The spine of a seated figure's inner frame. Datum: the middle of its foot; z is up and the figure faces forward.

- Foot: stands on a 9.5 mm steel base plate.
- Top: carries a 4.76 mm steel deck whose underside is at z = 537.7.
- A 4.76 mm plate for the neck's air muscles meets its front and sides, underside at z = 308.5.
- Three shelves bear on its front face, each by two M5 bolts, at z = 37.5 and 57.5, 129.5 and 149.5, 221.5 and 241.5. The bolts can only be driven from behind.
- The back shell of the torso is held at its rear face by 4.2 mm tapping screws at z = 349.5 and 499.5.
- Load: the muscles pull plate and deck together and bend the post forward with up to 58 N m.
- Room: 35 mm square.
- Indoors; two a year.

A closed square tube suits this post: it gives flat faces for shelves and shell, and it resists both bending and twist. I take 25 × 25 × 2 mm in S235, which welds to the plates. With its rounded corners, and at a screw hole, its section modulus is about 1,070 mm³, so 58 N m gives 54 MPa. Between muscle plate and deck it bends by only 0.2°.

It is sawn to 537.7 mm and drilled. The shelf bolts set the hole pattern. Each front hole is 5.5 mm, and the hole behind it in the rear wall is 9.5 mm, so an M5 head of 8.5 mm passes through the back and clamps the front wall alone. A bolt through both walls would squeeze the tube.

Two 3.5 mm holes in the rear wall take the shell's tapping screws. The 2 mm wall gives these screws enough steel to cut into, so no nuts are needed inside the tube.

The model, in build123d:

```python
"""Post."""

from math import copysign, sqrt
from build123d import *

SEAT_Z = 575
SOCKET_MOUNT = (16, 1.5, 9)
HIP_FLOOR = 6
SEAT_PLATE_T = 9.53
PLATE_T = 4.76
FLOOR_Z = SEAT_Z + HIP_FLOOR + SEAT_PLATE_T
POST = 25
POST_WALL = 2
SHELF_ZS = (612, 704, 796)
SHELF_BOLT_ZS = (16, 36)
KEY_WAY_D = 9.5
DECK_Z = 1133
BACK_SCREW_ZS = (940, 1090)
CLEAR = {1.6: 1.8, 2: 2.4, 2.5: 2.9, 3: 3.4, 4: 4.5, 5: 5.5, 8: 9}
PITCH = {1.6: 0.35, 2: 0.4, 2.5: 0.45, 3: 0.5, 4: 0.7, 5: 0.8, 8: 1.25, SOCKET_MOUNT[0]: SOCKET_MOUNT[1]}


def facing(at, way):
    """A place whose z points that way."""
    return Plane(at, z_dir=way).location


def turned(profile):
    """A solid of revolution about z from corners (r, z); a third number is the radius of the arc that ends there."""
    edges = []
    for a, b in zip(profile, profile[1:] + profile[:1]):
        p, q = Vector(a[0], 0, a[1]), Vector(b[0], 0, b[1])
        if len(b) > 2:
            sag = copysign(abs(b[2]) - sqrt(b[2] ** 2 - (q - p).length ** 2 / 4), b[2])
            edges.append(Edge.make_three_point_arc(p, (p + q) / 2 + Vector((q - p).Z, 0, -(q - p).X).normalized() * sag, q))
        else:
            edges.append(Edge.make_line(p, q))
    return Solid.revolve(Face(Wire(edges)), 360, Axis.Z)


def drilled(holes):
    """The room of holes (mouth, way in, diameter, depth), or with a fifth number the depth of a thread of that diameter in a blind core hole."""
    rooms = []
    for at, way, d, depth, *thread in holes:
        core = d - PITCH[d] if thread and thread[0] < depth else d
        step = [(core / 2, thread[0]), (d / 2, thread[0])] if core < d else []
        rooms.append(facing(at, way) * turned([(0, 0), (0, depth), (core / 2, depth), *step, (d / 2, 0)]))
    return rooms


POST_LEN = DECK_Z - PLATE_T - FLOOR_Z
POST_HOLES = [*(((0, side * POST / 2, z + up - FLOOR_Z), (0, -side, 0), d, 2 * POST_WALL) for side, d in ((1, KEY_WAY_D), (-1, CLEAR[5])) for z in SHELF_ZS for up in SHELF_BOLT_ZS),
              *(((0, POST / 2, z - FLOOR_Z), (0, -1, 0), 3.5, 8) for z in BACK_SCREW_ZS)]

with BuildPart() as post:
    with BuildSketch():
        RectangleRounded(POST, POST, 2 * POST_WALL)
        RectangleRounded(POST - 2 * POST_WALL, POST - 2 * POST_WALL, POST_WALL, mode=Mode.SUBTRACT)
    extrude(amount=POST_LEN)
    add(drilled(POST_HOLES), mode=Mode.SUBTRACT)

result = post.part
```
